- Closes a globe valve, houses the stem's packing and holds the screw's nut.
- Datum: underside of the bonnet's flange, on the stem's axis.
- Body: flange 208 mm across, face at −5; recess 144 mm; gasket top at −8.8; eight M16 studs on 176 mm, straddling the centre lines.
- Backseat bushing, from below: M45x2, 22 mm long; head against −8.8.
- Packing: 40 mm outside, from 48 to 74. The gland above it stands 9 mm in the box, with its collar at 92, and needs 9 mm of travel.
- Gland flange: 70 mm wide, underside at 98; must lift over 34 mm, with hand room below.
- Eyebolts: 10 mm pins 48 mm either side, height 67; eyes 15 mm thick, 22 mm across.
- Stem nut: from 184 to 224, M44x2, with a 50 mm collar in the top 13 mm; M6 lock screw at 217.5.
- Loads: 28.8 kN up at the nut, 125 N m, 3.4 MPa (2.0 MPa at 425 °C), 8 kN per eyebolt. Steam to 425 °C, outdoors.
- 1,500 a year.

Flange, packing box, yoke and boss must share one axis, so I make them one piece: sand cast steel, with box and boss bored in line.

The parting runs through both yoke arms. Arms, window and eyebolt lugs have 1.5 degrees of draft away from it, so they draw without cores.

The arms are 18 x 40 mm before draft. Direct stress is 28.8 kN / 1,390 mm² = 21 MPa, which leaves plenty for bending. The window between them is 76 mm wide, 3 mm a side more than the gland flange. It runs from 83 to 184 mm, giving room to lift the flange and reach the packing.

The box ends at 83 mm: 9 mm above the packing, to hold the gland's end, and 9 mm below the gland's collar, for its travel. Its wall is 12 mm, and its mouth opens to 44 mm to lead the rings in.

The 143.8 mm spigot centres in the recess and presses the gasket, while the 28 mm thick flange stays clear of the body's.

The part in CadQuery (millimetres):

```python
"""Bonnet."""

import math
import cadquery as cq

NECK_FLANGE_D = 208
EDGE = 1
RECESS_D = 144
RECESS_DEPTH = 7
GASKET_T = 3.2
STUD_PCD = 176
STUDS = 8
FLANGE_GAP, BONNET_T, STUD_HOLE_D = 5, 28, 17.5
SPIGOT_D, SPIGOT_H = RECESS_D - 0.2, FLANGE_GAP + RECESS_DEPTH - GASKET_T
APRON_D, APRON_STEP, APRON_H, APRON_FILLET = 136, 3.5, 5, 10
BOX_D, BOX_TOP = 64, 83
BOSS_D, BOSS_BOTTOM, BOSS_TOP = 68, 184, 224
ARM_W, ARM_TOP, ARM_KNEE, ARM_FOOT, ARM_EDGE, ARM_BLEND = 40, 211, 76, 38, 3, 3
ARM_OUT, ARM_IN, ARM_BEND, WINDOW_CORNER = 56, 38, 26, 5  # depth of the yoke
PIN_X, PIN_Z, PIN_HOLE_D = 48, 67, 10.2
LUG_R, LUG_SLOPE = 13.5, 12
LUG_OUT, LUG_SLOT, SLOT_FLOOR = 16.5, 17, 35
DRAFT = 1.5
UNDERCUT_W = 5
LOCK_D = 6
PACKING_D = 40
BOX_MOUTH_D, BOX_MOUTH_H = 44, 4  # lead-in for the rings
BACKSEAT_THREAD = 45
BACKSEAT_THREAD_L = 22
GLAND_FLANGE_Z = 98
PIN_L = 40
PIN_HEAD_D = 14
STEM_NUT_THREAD, STEM_NUT_D, STEM_NUT_COLLAR_H = 44, 50, 13  # M44x2
STEM_NUT_L = BOSS_TOP - BOSS_BOTTOM
YOKE_LOCK_Z = BOSS_TOP - STEM_NUT_COLLAR_H / 2


def turned(points):
    """A solid about z from its half section, (radius, height)."""
    return cq.Workplane("XZ").polyline(points).close().revolve(360, (0, 0, 0), (0, 1, 0))


def between(a, b):
    """A filter for the edges along which a and b meet."""
    skins_a, skins_b = a.shells().vals(), b.shells().vals()

    def meet(edge):
        point = cq.Vertex.makeVertex(*edge.positionAt(0.37).toTuple())
        return all(any(skin.distance(point) < 1e-3 for skin in skins) for skins in (skins_a, skins_b))

    return meet


def yoke():
    """The bonnet as cast above its flange: packing box, arms, boss and lugs."""
    draft = math.radians(DRAFT)
    tan = math.tan(draft)

    section = (
        cq.Sketch()
        .polygon([
            (0, BONNET_T), (APRON_D / 2, BONNET_T), (APRON_D / 2 - APRON_STEP, BONNET_T + APRON_STEP),
            (BOX_D / 2, BONNET_T + APRON_H), (BOX_D / 2, GLAND_FLANGE_Z),
            (BOSS_D / 2, BOSS_BOTTOM - ARM_BEND), (BOSS_D / 2, BOSS_TOP), (0, BOSS_TOP), (0, BONNET_T),
        ])
        .vertices(">>Y[2]")  # foot of the packing box
        .fillet(APRON_FILLET)
    )
    column = cq.Workplane("XZ").placeSketch(section).revolve(360, (0, 0, 0), (0, 1, 0))

    side = [(ARM_W / 4, ARM_FOOT), (ARM_OUT, ARM_KNEE), (ARM_OUT, ARM_TOP)]
    outline = (
        cq.Sketch()
        .polygon([*side, *[(-y, z) for y, z in reversed(side)], side[0]])
        .vertices("not <Y")
        .fillet(ARM_BEND)
    )
    arms = (
        cq.Workplane("YZ")
        .placeSketch(outline)
        .extrude(ARM_W / 2, taper=DRAFT)
        .faces(">X")
        .edges()
        .fillet(ARM_EDGE)
        .mirror("YZ", union=True)
    )

    opening = (
        cq.Sketch()
        .rect(2 * (ARM_IN + ARM_OUT * tan), BOSS_BOTTOM - BOX_TOP + 2 * ARM_OUT * tan)
        .vertices()
        .fillet(WINDOW_CORNER + ARM_OUT * tan)
    )
    window = (
        cq.Workplane("YZ", origin=(-ARM_OUT, 0, (BOX_TOP + BOSS_BOTTOM) / 2))
        .placeSketch(opening)
        .extrude(ARM_OUT, taper=DRAFT)
        .mirror("YZ", union=True)
    )

    slope = math.radians(LUG_SLOPE)
    run = PIN_X - ARM_W / 2
    top = (PIN_X + LUG_R * math.sin(draft), PIN_Z + LUG_R * math.cos(draft))
    bottom = (PIN_X + LUG_R * math.sin(slope), PIN_Z - LUG_R * math.cos(slope))
    tip = PIN_X + LUG_R + EDGE
    side = [
        (0, LUG_OUT + (PIN_X - PIN_HEAD_D / 2) * tan),
        (tip, LUG_OUT - (tip - PIN_X + PIN_HEAD_D / 2) * tan),
        (tip, LUG_SLOT / 2 + (tip - SLOT_FLOOR) * tan),
        (SLOT_FLOOR, LUG_SLOT / 2),
    ]
    mirrored = [(x, -y) for x, y in side]
    plan = (
        cq.Sketch()
        .polygon([*mirrored, *reversed(side), mirrored[0]])
        .vertices(">>X[1]")  # floor of the slot
        .fillet(ARM_EDGE)
    )
    lug = (
        cq.Workplane("XZ")
        .moveTo(*top)
        .threePointArc((PIN_X + LUG_R, PIN_Z), bottom)
        .polarLine(run + LUG_R / 2, 180 + LUG_SLOPE)
        .lineTo(top[0] - run * math.cos(draft), top[1] + run * math.sin(draft))
        .close()
        .extrude(PIN_L / 2, both=True)
        .intersect(cq.Workplane("XY").placeSketch(plan).extrude(BOX_TOP))
    )
    pair = lug.union(lug.rotate((0, 0, 0), (0, 0, 1), 180))

    part = column.union(arms)
    part = part.edges().filter(between(column, arms)).fillet(ARM_BLEND)
    part = part.union(pair)
    part = part.edges().filter(between(column, pair)).fillet(ARM_BLEND)
    return part.cut(window)


rim, thread_end = NECK_FLANGE_D / 2, BACKSEAT_THREAD_L - SPIGOT_H
bonnet = turned([
    (0, -SPIGOT_H), (SPIGOT_D / 2 - EDGE / 2, -SPIGOT_H), (SPIGOT_D / 2, EDGE / 2 - SPIGOT_H), (SPIGOT_D / 2, 0),
    (rim - EDGE, 0), (rim, EDGE), (rim, BONNET_T - EDGE), (rim - EDGE, BONNET_T), (0, BONNET_T),
]).union(yoke())

# stud holes straddle the centre lines
bonnet = bonnet.cut(
    cq.Workplane("XY")
    .polarArray(STUD_PCD / 2, 180 / STUDS, 360, STUDS)
    .circle(STUD_HOLE_D / 2)
    .extrude(BONNET_T)
)

# packing box, and the backseat's thread with its undercut
bonnet = bonnet.cut(turned([
    (0, -SPIGOT_H),
    (BACKSEAT_THREAD / 2, -SPIGOT_H),
    (BACKSEAT_THREAD / 2, thread_end),
    (BACKSEAT_THREAD / 2 + EDGE / 2, thread_end),
    (BACKSEAT_THREAD / 2 + EDGE / 2, thread_end + UNDERCUT_W),
    (PACKING_D / 2, thread_end + UNDERCUT_W),
    (PACKING_D / 2, BOX_TOP - BOX_MOUTH_H),
    (BOX_MOUTH_D / 2, BOX_TOP),
    (BOX_MOUTH_D / 2, BOX_TOP + EDGE),
    (0, BOX_TOP + EDGE),
]))

# seat of the stem nut
bonnet = bonnet.cut(
    cq.Workplane("XY", origin=(0, 0, BOSS_TOP)).circle(STEM_NUT_THREAD / 2).extrude(-(STEM_NUT_L + EDGE))
)
bonnet = bonnet.cut(
    cq.Workplane("XY", origin=(0, 0, BOSS_TOP)).circle(STEM_NUT_D / 2 + 0.1).extrude(-STEM_NUT_COLLAR_H)
)

# lock screw at the back
bonnet = bonnet.cut(
    cq.Workplane("XZ", origin=(0, 0, YOKE_LOCK_Z)).circle(LOCK_D / 2).extrude(-BOSS_D)
)

bonnet = bonnet.cut(
    cq.Workplane("XZ")
    .pushPoints([(-PIN_X, PIN_Z), (PIN_X, PIN_Z)])
    .circle(PIN_HOLE_D / 2)
    .extrude(PIN_L / 2, both=True)
)

result = bonnet
```
